A drone's motor stands on a shallow box at the end of its arm. Design the plate that closes the box from below and carries the speed controller. The motor's shaft is zero and x points outward.

- The arm's clamp offers a flat seat 40 mm wide from x = −39 to −31, with M2.5 threads at x = −35, y = ±16.5.
- Two threaded posts, M2.5, stand at x = 22, y = ±16.5.
- The box's side wall is 1 mm thick and 40 mm wide outside. From x = 22 it turns 45° with a 3.5 mm radius, runs 2 mm straight, and closes in an arc that reaches x = 33.2. At x = −16 it has a tab on each side, 6 mm wide, that reaches 1.3 mm down past its edge.
- The controller, 34 × 24 mm, is bonded on at x = −2.

Rain gets in from above, also through an 8 mm hole at x = −27. Under full thrust the posts lift the plate with 10 N in all. 400 a year.

A flat plate does it, laser-cut from 1.5 mm 6061 and anodised. No tool is needed, and a change costs nothing at 400 a year.

The outline follows the wall's outside, so the wall stands on the plate all round. Notches 6.3 mm wide take the wall's tabs. The tabs reach 1.3 mm into the 1.5 mm plate and so stay inside it. Four 2.7 mm holes match clamp and posts.

Water must leave wherever it can stand. Five 4 mm drains do that: three in a row at x = −27.5, under the hole above and in both corners by the clamp, and two at x = 26 in the nose. All lie clear of the controller.

The row of three is the weakest section, with 28 mm of width left. The posts' 10 N at 49.5 mm give 495 N mm over 10.5 mm³, or 47 MPa. 6061 yields at about 240 MPa.

The part in build123d (millimetres):

```python
"""Box floor. Here x starts at the drone's centre, so the motor's shaft stands at x = 380; the plate's underside is z = 0."""

import math
from build123d import *

MOTOR_X = 380
TUBE_TO = 341
BOX_W = 40
BOX_PLATE_T = 1.5
BOX_WALL_T = 1
BOX_SCREW_X = (345, 402)
BOX_SCREW_Y = 16.5
BOX_CORNER_TURN, BOX_FLAT = 45, 2  # the wall round the nose
BOX_TAB_X = 364
BOX_TAB_W = 6
BOX_HOLE, BOX_SHAFT_HOLE = (353, 8), 8
BOX_LEAD_HOLE = (370.5, -9.5, 10)
BOX_DRAINS, BOX_DRAIN_D = ((352.5, -15), (352.5, 0), (352.5, 15), (406, -9), (406, 9)), 4  # under the hole in the box's top and in each corner
MOTOR_BOLT_R = 12.5
SIDES = (-1, 1)


def sin(a):
    return math.sin(math.radians(a))


def cos(a):
    return math.cos(math.radians(a))


BOX_CORNER_R = BOX_W / 2 - BOX_SCREW_Y
BOX_NOSE_R = (BOX_SCREW_Y + BOX_CORNER_R * cos(BOX_CORNER_TURN) - BOX_FLAT * sin(BOX_CORNER_TURN)) / cos(BOX_CORNER_TURN)


def box_outline(start, inset=0):
    r, turn, x = BOX_CORNER_R - inset, BOX_CORNER_TURN, BOX_SCREW_X[1]
    corner = (x + r * sin(turn), BOX_SCREW_Y + r * cos(turn))
    nose = (corner[0] + BOX_FLAT * cos(turn), corner[1] - BOX_FLAT * sin(turn))
    with BuildSketch() as outline:
        with BuildLine():
            for s in SIDES:
                Polyline((start, 0), (start, s * (BOX_SCREW_Y + r)), (x, s * (BOX_SCREW_Y + r)))
                RadiusArc((x, s * (BOX_SCREW_Y + r)), (corner[0], s * corner[1]), s * r)
                Line((corner[0], s * corner[1]), (nose[0], s * nose[1]))
            RadiusArc(nose, (nose[0], -nose[1]), BOX_NOSE_R - inset)
        make_face()
    return outline.sketch


def box_plate_outline(top):
    with BuildSketch() as outline:
        add(box_outline(TUBE_TO + 0.2))
        chamfer(outline.vertices().filter_by(lambda v: abs(v.Y) > 1).group_by(Axis.X)[0], 1.2)
        with Locations(*[(BOX_TAB_X, s * BOX_W / 2) for s in SIDES]):  # notches for the wall's tabs
            Rectangle(BOX_TAB_W + 0.3, 2 * BOX_WALL_T + 0.3, mode=Mode.SUBTRACT)
        with Locations(*[(x, s * BOX_SCREW_Y) for x in BOX_SCREW_X for s in SIDES]):
            Circle(1.35, mode=Mode.SUBTRACT)
        if top:
            with Locations((BOX_HOLE[0], 0)):
                Circle(BOX_HOLE[1] / 2, mode=Mode.SUBTRACT)
            with Locations(BOX_LEAD_HOLE[:2]):
                Circle(BOX_LEAD_HOLE[2] / 2, mode=Mode.SUBTRACT)
            with Locations((MOTOR_X, 0)):
                Circle(BOX_SHAFT_HOLE / 2, mode=Mode.SUBTRACT)
                with PolarLocations(MOTOR_BOLT_R, 4):
                    Circle(1.65, mode=Mode.SUBTRACT)
        else:
            with Locations(*BOX_DRAINS):
                Circle(BOX_DRAIN_D / 2, mode=Mode.SUBTRACT)
    return outline.sketch


with BuildPart() as plate:
    extrude(box_plate_outline(False), BOX_PLATE_T)

result = plate.part
```
